Two of a quadcopter's four rotors turn anticlockwise, seen from above. This is their propeller.

- Diameter 330 mm.
- It stands on a flat seat 20 mm across, cut with shallow radial grooves. A 6 mm shaft rises 26.5 mm above the seat, threaded M6 from 11 mm up. A 4 mm washer and a 7 mm lock nut go on top.
- Below the seat the motor's bell reaches out to radius 24.8 mm. At radius 23.5 its top is 4.6 mm down.
- Thrust 60 N at 10,700 rpm, from at most 1.2 N m.
- It must still pull at 28 m/s of forward speed.
- Dry outdoor use. It is a wearing part that crews replace, so the price must be low.
- 4,000 a year, besides spares.

A twisted blade at a low price and 4,000 a year means injection moulding. PA6 with 30% glass is stiff and still tough enough for knocks. A gate on the axis fills all blades alike, which helps the balance.

The diameter is fixed, so three blades supply the area. The chord is about 29 mm at radius 45 and narrows toward the tip. At radius 128 the blade rises 4.3 mm over 13.4 mm, a pitch of 258 mm. At 10,700 rpm that is 46 m/s, so it still pulls at 28.

Thickness falls from about 6.5 mm inside the hub to 1.2 mm at the tip. The trailing edge is 0.8 mm blunt, so that it fills.

The hub is 20 mm across to match the seat and 13 mm high, which leaves 2.5 mm of shaft above the nut. Six blind cores, 10 mm deep, leave its walls about 2 to 3 mm thick. The bore is reamed to 6.03 mm.

The model, in CadQuery:

```python
"""Propeller CCW. Each blade thickens and narrows into the hub."""

import cadquery as cq

HUB_D, HUB_HIGH, HUB_BORE, HUB_CORES, HUB_CORE, HUB_CORE_PCD, HUB_CORE_DEEP = 20, 13, 6.03, 6, 3, 12.6, 10
BLADES, CAMBER, TRAILING_EDGE = 3, 0.04, 0.8  # the trailing edge is blunt so that it fills
BLADE = [(5, 7.5, 6.6, -7.5, 2, 6.6), (11, 8.4, 8, -7.9, 0.9, 5.6), (17, 9.7, 9.4, -8, -0.3, 5), (28, 12.5, 11.4, -8.7, -1.6, 4.5), (45, 15, 12, -10, -2.6, 3.9), (58, 15.1, 11.3, -10, -2.3, 3.5),
         (70, 14.5, 10.2, -9.5, -1.5, 3.2), (85, 13.5, 8.7, -8, -1, 2.8), (100, 12.5, 7.1, -6.2, -0.6, 2.4), (114, 11.6, 5.6, -4.4, -0.3, 2.1), (128, 10.7, 4.2, -2.7, -0.1, 1.8),
         (138, 10.1, 3.4, -1.6, 0.1, 1.6), (147, 9.6, 2.8, -0.6, 0.3, 1.4), (157, 8.7, 2.2, 0.4, 0.4, 1.2), (162, 7, 1.7, 0.9, 0.5, 1.1),
         (165, 4, 1.1, 1.2, 0.6, 1)]  # radius; leading edge ahead and up; trailing edge ahead and up; thickness, measured along z, to which the blunt edge adds nearly 0.2


def blade_line(row, share):
    """The point of a section's mean line at that share of the chord from the leading edge."""
    _, lead, lead_z, trail, trail_z, _ = row
    return lead + (trail - lead) * share, lead_z + (trail_z - lead_z) * share + 4 * CAMBER * (lead - trail) * share * (1 - share)


def aerofoil(row):
    shares = [1, 0.8, 0.55, 0.3, 0.12, 0.03]
    half = lambda s: 1.3 * (row[5] - 0.4 * TRAILING_EDGE) * s**0.5 * (1 - s) + TRAILING_EDGE / 2 * s**0.5
    side = lambda way: [(blade_line(row, s)[0], blade_line(row, s)[1] + way * half(s)) for s in shares]
    return side(1) + [blade_line(row, 0)] + side(-1)[::-1]


sections = [
    cq.Workplane("YZ", origin=(row[0], 0, 0)).spline(aerofoil(row), parameters=list(range(13))).close().val()
    for row in BLADE
]
blade = cq.Workplane(obj=cq.Solid.makeLoft(sections))

propeller = (
    cq.Workplane("XZ")
    .polyline([(0, 0), (HUB_D / 2 - 0.1, 0), (HUB_D / 2, HUB_HIGH / 2), (HUB_D / 2 - 0.1, HUB_HIGH), (0, HUB_HIGH)])
    .close()
    .revolve(360, (0, 0, 0), (0, 1, 0))
)
for i in range(BLADES):
    propeller = propeller.union(blade.rotate((0, 0, 0), (0, 0, 1), i * 360 / BLADES))

propeller = propeller.cut(cq.Workplane("XY").circle(HUB_BORE / 2).extrude(HUB_HIGH))  # reamed for an M6 shaft

core = cq.Solid.makeCone(HUB_CORE / 2, HUB_CORE / 2 - 0.15, HUB_CORE_DEEP)
cores = cq.Workplane("XY").polarArray(HUB_CORE_PCD / 2, 30, 360, HUB_CORES).eachpoint(lambda loc: core.moved(loc))
propeller = propeller.cut(cores)

result = propeller
```
